This cover closes the mouth of a vacuum gate valve and carries its drive. Datum: the mouth's centre, on the joint face. The mouth is 140 × 28 mm with 3.2 mm corners, in a 178 × 76 mm flange. M6 threads lie at x = 0, ±34 and ±68 with y = ±31.75, and at x = ±84, y = 0.

The stem's axis is at x = −34. Links swing up into the cover there, within 12 mm of the axis. Outside, a bellows foot 51.9 mm across sits 4 mm deep on a 45 × 2.5 mm O-ring. A standpipe ring covers it, with four M6 screws on 63.5 mm, two of them in the rows; it pulls outward with 1,710 N. Inside, a 14 × 20 mm fork at x = −58 pulls inward with 1,250 N.

It must seal against helium at 150 °C, in any mounting position, and come off in service. Yearly need: 400.

I mill the cover from 304 plate, which takes a brazed fork and works bare in vacuum. A 2.8 mm high register, 139.6 × 27.6 mm, centres it in the mouth.

The seal runs on a 149 × 40 mm track between mouth and screws. Its groove is a dovetail, 3.3 mm wide at the opening, so a 3.5 mm cord cannot drop out in any position. At 2.8 mm deep it squeezes the cord 20%. The cutter enters through a drop hole outside the seal line, which leaves the vacuum side unbroken.

The foot's recess, 52 mm wide and 4 mm deep, lies partly over this groove. A 9.5 mm plate leaves 9.5 − 4 − 2.8 = 2.7 mm between them. The 30 mm hole below clears the links and leaves a land under the foot.

Two standpipe screws share the row holes. The other two holes are blind, so they open no leak path. A 0.8 mm pocket places the fork.

CAD program (build123d, mm):

```python
"""Bonnet."""

from math import radians, tan
from build123d import *

BRAZE_GAP = 0.1  # on diameters and widths
BONNET_W, BONNET_H, BONNET_CORNER_R, EDGE_BREAK = 178, 76, 1.5, 0.5
BONNET_T = 9.5
SCREW_PITCH = 34
SCREW_ROW = 31.75
SCREW_END_X = 84
M6, M6_CORE, M6_CLEAR = 6, 5, 6.6
THROAT_W, THROAT_H, THROAT_R = 140, 28, 3.2
REGISTER_H, REGISTER_PLAY = 2.8, 0.4
SEAL_W = 149
SEAL_H = 40
SEAL_R = 10
GROOVE_DEPTH, GROOVE_ANGLE, DOVETAIL_D, DROP_HOLE_D = 2.8, 60, 6.5, 7  # the dovetail keeps the O-ring in its groove
DROP_HOLE = (17, 27)
STEM_HOLE_D, FOOT_SEAT_D, FOOT_SEAT_DEPTH = 30, 52, 4
BLOCK_W = 14
BLOCK_T = 20
BLOCK_R = 3
BLOCK_SUNK = 0.8
BLIND_THREAD, BLIND_DEPTH = 8.5, 10
AXIS_X = -SCREW_PITCH
PIVOT = (-58, 194)
BONNET_SCREWS = [(k * SCREW_PITCH, s * SCREW_ROW) for k in range(-2, 3) for s in (1, -1)] + [(s * SCREW_END_X, 0) for s in (1, -1)]
BLIND_SCREWS = [(AXIS_X + s * SCREW_ROW, 0) for s in (1, -1)]
UP = (Align.CENTER, Align.CENTER, Align.MIN)
CUT = Mode.SUBTRACT


def barrel(d, z0, z1, mode=Mode.ADD):
    """A cylinder along z at each current location."""
    with Locations((0, 0, min(z0, z1))):
        Cylinder(d / 2, abs(z1 - z0), align=UP, mode=mode)


def end_outlines(builder):
    """The outer edges of a plate's two faces."""
    faces = builder.faces().filter_by(Plane.XY).sort_by(Axis.Z)
    return faces[0].outer_wire().edges() + faces[-1].outer_wire().edges()


def dovetail(floor):
    """Section of a groove that keeps its O-ring, as (distance from its middle, depth)."""
    mouth = floor / 2 - GROOVE_DEPTH / tan(radians(GROOVE_ANGLE))
    return [(-mouth, 0), (-floor / 2, GROOVE_DEPTH), (floor / 2, GROOVE_DEPTH), (mouth, 0)]


def seal_track():
    return RectangleRounded(SEAL_W, SEAL_H, SEAL_R).wire()


track, groove = seal_track(), dovetail(DOVETAIL_D)
with BuildPart() as bonnet:
    with BuildSketch():
        RectangleRounded(BONNET_W, BONNET_H, BONNET_CORNER_R)
    extrude(amount=BONNET_T)
    chamfer(end_outlines(bonnet), EDGE_BREAK)
    with BuildSketch():  # register in the body flange's throat
        RectangleRounded(THROAT_W - REGISTER_PLAY, THROAT_H - REGISTER_PLAY, THROAT_R)
    extrude(amount=-REGISTER_H)
    with BuildSketch(Plane.YZ), Locations((SEAL_H / 2, 0)):
        Polygon(*groove, align=None)
    sweep(path=track, mode=CUT)
    with BuildSketch(Plane.XZ.offset(-DROP_HOLE[1])), Locations((DROP_HOLE[0], 0)):  # the cutter's way in, from outside the seal
        Polygon(*groove, align=None)
    extrude(amount=DROP_HOLE[1] - SEAL_H / 2, dir=(0, -1, 0), mode=CUT)
    with Locations(DROP_HOLE):
        barrel(DROP_HOLE_D, 0, GROOVE_DEPTH, CUT)
    with BuildSketch(Plane.XY.offset(-REGISTER_H)):
        with Locations((PIVOT[0], 0)):
            RectangleRounded(BLOCK_W + BRAZE_GAP, BLOCK_T + BRAZE_GAP, BLOCK_R)
    extrude(amount=BLOCK_SUNK, mode=CUT)
    with Locations((AXIS_X, 0, BONNET_T)):
        CounterBoreHole(STEM_HOLE_D / 2, FOOT_SEAT_D / 2, FOOT_SEAT_DEPTH)
    with Locations(*BONNET_SCREWS):
        Hole(M6_CLEAR / 2)
    with Locations(*BLIND_SCREWS):
        barrel(M6, BONNET_T - BLIND_THREAD, BONNET_T, CUT)
        barrel(M6_CORE, BONNET_T - BLIND_DEPTH, BONNET_T, CUT)

result = bonnet.part
```
